Fan modules 82.2 mm wide and about 0.4 kg each slide side by side at 85 mm pitch into a cage 84 mm deep, and this piece stands between two of them, guides both and ties the cage's floor to its roof. Measured from the cage's front plane and the floor's underside, the 1.2 mm floor has slots of 10.3 x 1.3 mm in the divider's plane, 38 and 70 mm back, and the roof's underside is at 121.3 mm with 3.1 mm rivet holes 7 mm to one side, 9, 26 and 77 mm back. A circuit board with sockets crosses the cage within 18 mm of the front plane and below 26 mm, and 4,000 are needed a year.

The modules leave 2.8 mm between them. A plain 0.91 mm sheet takes up a third of that and leaves about 0.95 mm of play on each side of a module. The load is light, so galvanised steel of this thickness is enough, cut by laser and bent once.

Two tabs, 10 mm long, drop into the floor slots and keep the lower edge from shifting, without fasteners. They are staked flush with the floor's underside, so nothing sticks out below. The top edge folds over into a flange of about 13 mm with three rivet holes. One row of rivets then joins the roof to the divider.

Tabs that reached only 1.1 mm into their slots wouldn't tie the floor to the roof, as nothing would stop the floor from dropping off them. So the tabs are cut 0.6 mm longer than that and stand 0.5 mm out below, until they are staked with the web clamped just above the floor. They spread into a 0.5 mm chamfer along both long lower edges of each slot. There the slot widens from 1.3 to 2.3 mm, a section of 0.5 x 1.8 = 0.9 mm², which the last 1 mm of the 0.91 mm tab just fills. The slots don't have this chamfer yet, and the floor's designer is asked to add it.

The lower front corner is cut away, 24 mm back and up to 38 mm high. This clears the board, while the rest of the edge runs to within 3 mm of the front plane. The modules' sides end 42 mm short of that plane, so they are still guided over their whole length.

The model, in CadQuery:

```python
"""Divider."""

import cadquery as cq

T = 1.21
THIN = 0.91
RIVET_HOLE = 3.1
CAGE_X = -84
CAGE_TOP = 122.5
DIVIDER_RIVET_X, DIVIDER_TAB_X = (-77, -26, -9), (-70, -38)

top = CAGE_TOP - T

# Bent sheet along X; the inside radius is one thickness.
flange = (
    cq.Workplane("YZ", origin=(CAGE_X + 1.5, 0, 0))
    .moveTo(THIN / 2, 110)
    .lineTo(THIN / 2, top - 2 * THIN)
    .tangentArcPoint((THIN / 2 - 2 * THIN, top), relative=False)
    .lineTo(-13, top)
    .lineTo(-13, top - THIN)
    .lineTo(-THIN / 2 - THIN, top - THIN)
    .tangentArcPoint((-THIN / 2, top - 2 * THIN), relative=False)
    .lineTo(-THIN / 2, 110)
    .close()
    .extrude(-3 - (CAGE_X + 1.5))
)

web = (
    cq.Workplane("XZ")
    .polyline([(CAGE_X, T), (-24, T), (-24, 38), (-3, 38), (-3, 118), (CAGE_X, 118)])
    .close()
    .extrude(THIN / 2, both=True)
)

# Drawn as cut: they stand 0.5 out below the floor, and are staked flush into its chamfered slots.
tabs = (
    cq.Workplane("XZ")
    .pushPoints([(x, 0.8) for x in DIVIDER_TAB_X])
    .rect(10, 2.6)
    .extrude(THIN / 2, both=True)
)

divider = (
    flange.union(web)
    .union(tabs)
    .copyWorkplane(cq.Workplane("XY", origin=(0, 0, top)))
    .pushPoints([(x, -7) for x in DIVIDER_RIVET_X])
    .hole(RIVET_HOLE, THIN)
)

result = divider
```
